Inside the right forearm of a desk robot, one bone runs from the elbow servo's shaft to the body of the wrist servo. All places count from the middle of the elbow axis, in mm.

- Elbow: 21 over horn and idler, each 18 across, with four M2 threads at ±4.95 both ways and M3 in the centre. The idler floats 0.3 along the shaft. Between the two, the servo's nose is 20 thick and reaches 13 from the axis.
- Wrist axis: 9.4 inward, 112.7 below. Its servo, 20 wide, stands up from there and leans 6.5° outward.
- That servo's back face lies 10 behind the elbow axis. It has M2 threads 5.5 either side of its centre line, 15 and 22 from the wrist axis.
- Cover posts meet the bone 10 behind the axis, at 33 below, and at 68 below and 4 inward. 2.2 mm screws pass there.
- With the elbow bent 110°, the upper arm's end keeps 11.5 from the axis and comes to 7 in front of it, 11 below.
- Either servo may stall at 1.2 N·m.
- Quantity: 100 a year.

Two servos at different angles have to be joined by one light piece. I bend a channel from 2 mm 5052-H32: two flanges take the elbow's horn and idler, and the web behind them runs on to the wrist servo's back. The blank is laser-cut flat, so the 6.5° lean costs nothing; it is only a turned hole pattern.

The slot between the flanges is 21.04 mm. Bending alone doesn't hold 0.04 mm of play, so the slot is set on a gauge block afterwards, and the idler's float takes up what is still off. Below their round cheeks the flanges narrow to start 3.5 mm in front of the axis, so that the upper arm can fold in.

The flanges end 44 mm below the elbow. Beyond them the web is flat, and weakest at the wrist servo's upper screws, whose countersinks leave about 13 of its 20 mm. The wrist's stall gives 1200 / (13 × 2² / 6) = 138 MPa there, against about 190 at yield. Between the flanges and those screws the web bulges inward. That follows the offset wrist, and leaves about 18 mm of metal beside the lower cover screw.

CAD program (build123d, mm):

```python
"""Right forearm spar."""

from functools import cache
from build123d import *

FOREARM, WRIST_IN, WRIST_TURN = 112.7, 9.4, 6.5  # the forearm leans back in toward the wrist
CASE_T = 20  # along the shaft
SPAN = 21  # over horn and idler
HORN_PCD = 14
ARM_W = 20
ARM_ROWS = (15, 22)
ROW_HALF = 5.5
SHEET, BEND_R = 2, 2
CHEEK_R = 10.5
FORK_PLAY = 0.04
FORK = SPAN + FORK_PLAY
YOKE_W = FORK + 2 * SHEET
PILOT = 3.1  # a cheek is centred by an M3 screw, or a cap's stem, in the end of the shaft
M2_CLEAR = 2.2
M2_SINK = 4.5
TAPPING_CLEAR = 2.5
FOREARM_POSTS, FOREARM_FOLD, FOREARM_BELLY = [(0, -33), (-4, -68)], (-44, -17), (-14, -54)
SEAT_MARGIN = 3.5  # sheet beyond the last row of a servo's screws
FOREARM_NECK = [(-7, 0), (-7, -7.8), (-3.5, -13)]
CUT = Mode.SUBTRACT
DOWN = (Align.CENTER, Align.CENTER, Align.MAX)


def facing(origin, z_dir, x_dir=None):
    """A place whose z points along z_dir."""
    return Plane(origin, x_dir=x_dir or ((0, 1, 0) if abs(Vector(z_dir).X) > 0.9 else (1, 0, 0)), z_dir=z_dir).location


def point(place, *xyz):
    return (place * Pos(*xyz)).position


TO_WRIST = Pos(-WRIST_IN, 0, -FOREARM) * Rot(0, WRIST_TURN, 0)
HORN_HOLES = [(u * HORN_PCD / 8**0.5, v * HORN_PCD / 8**0.5) for u in (-1, 1) for v in (-1, 1)]


def side_holes(servo, rows):
    """The tapped holes in the side of a servo that stands at that place, as (x, z)."""
    return [(p.X, p.Z) for p in (point(servo, x, 0, z) for x in (-ROW_HALF, ROW_HALF) for z in rows)]


def across(y):
    """The sketch plane at y, with the piece's own x and z; it extrudes toward the front."""
    return Plane.XZ.offset(-y)


def sunk_holes(places, thick=SHEET):
    """Countersunk holes for M2 through the sheet, at places on its face."""
    sink = (M2_SINK - M2_CLEAR) / 2
    with BuildPart() as hole:
        Cylinder(M2_CLEAR / 2, thick, align=DOWN)
        Cone(M2_CLEAR / 2, M2_SINK / 2, sink, align=DOWN)
    return [hole.part.moved(place) for place in places]


def on_y(points, y, toward):
    """Places on the plane at y that face toward -1 (the front) or 1 (the back)."""
    return [facing((x, y, z), (0, toward, 0)) for x, z in points]


def on_cheeks(x, sides=(-1, 1)):
    """Places of the horn screws on the faces at -x and x."""
    return [facing((s * x, y, z), (s, 0, 0)) for s in sides for y, z in HORN_HOLES]


def folds(plane, inner, length):
    """The two bends of a channel. On plane, the web's inner face lies on the x axis and the flanges rise toward +y, inner apart."""
    with BuildPart() as bends:
        with BuildSketch(plane):
            with Locations((inner / 2 - BEND_R, BEND_R)):
                Circle(BEND_R + SHEET)
                Circle(BEND_R, mode=CUT)
                Rectangle(10, 10, align=(Align.MIN, Align.MAX), mode=Mode.INTERSECT)
            mirror(about=Plane.YZ)
        extrude(amount=length)
    return bends.part


FLAT = FORK / 2 - BEND_R  # half the flat of a channel's web


def channel_spar(web_y, fold, flange, web, posts, servo_holes):
    """A channel whose flanges take one servo's horn and idler, and whose web, at web_y, runs on to the side of the next servo."""
    s = 1 if web_y > 0 else -1
    with BuildPart() as part:
        with BuildSketch(Plane.YZ.offset(FORK / 2)):
            Circle(CHEEK_R)
            Polygon(*flange, align=None)
            Circle(PILOT / 2, mode=CUT)
        extrude(amount=SHEET)
        mirror(about=Plane.YZ)
        add(folds(Plane((0, web_y, fold[0]), (-s, 0, 0), (0, 0, 1)), FORK, fold[1] - fold[0]))
        with BuildSketch(across(web_y)):
            Polygon((FLAT, fold[0] - 2), (FLAT, fold[1]), (-FLAT, fold[1]), (-FLAT, fold[0] - 2), *web, align=None)
            with Locations(*posts):
                Circle(TAPPING_CLEAR / 2, mode=CUT)
        extrude(amount=-s * SHEET)
        add(sunk_holes(on_cheeks(YOKE_W / 2) + on_y(servo_holes, web_y + s * SHEET, s)), mode=CUT)
    return part.part


def servo_seat(servo, rows):
    """The end of a web that lies on a servo's side."""
    corners = [(-CASE_T / 2, rows[1] + 4), (-CASE_T / 2, rows[0] - SEAT_MARGIN), (CASE_T / 2, rows[0] - SEAT_MARGIN), (CASE_T / 2, rows[1] + 4)]
    return [(p.X, p.Z) for p in (point(servo, x, 0, z) for x, z in corners)]


@cache
def make_left_forearm_spar():
    back = ARM_W / 2 - BEND_R
    flange = [(back, 0), *FOREARM_NECK, (FOREARM_NECK[-1][0], FOREARM_FOLD[0]), (back, FOREARM_FOLD[0])]
    return channel_spar(ARM_W / 2, FOREARM_FOLD, flange, [FOREARM_BELLY, *servo_seat(TO_WRIST, ARM_ROWS)], FOREARM_POSTS, side_holes(TO_WRIST, ARM_ROWS))


left = make_left_forearm_spar()

with BuildPart() as right:
    add(left)
    mirror(about=Plane.YZ, mode=Mode.REPLACE)

result = right.part
```
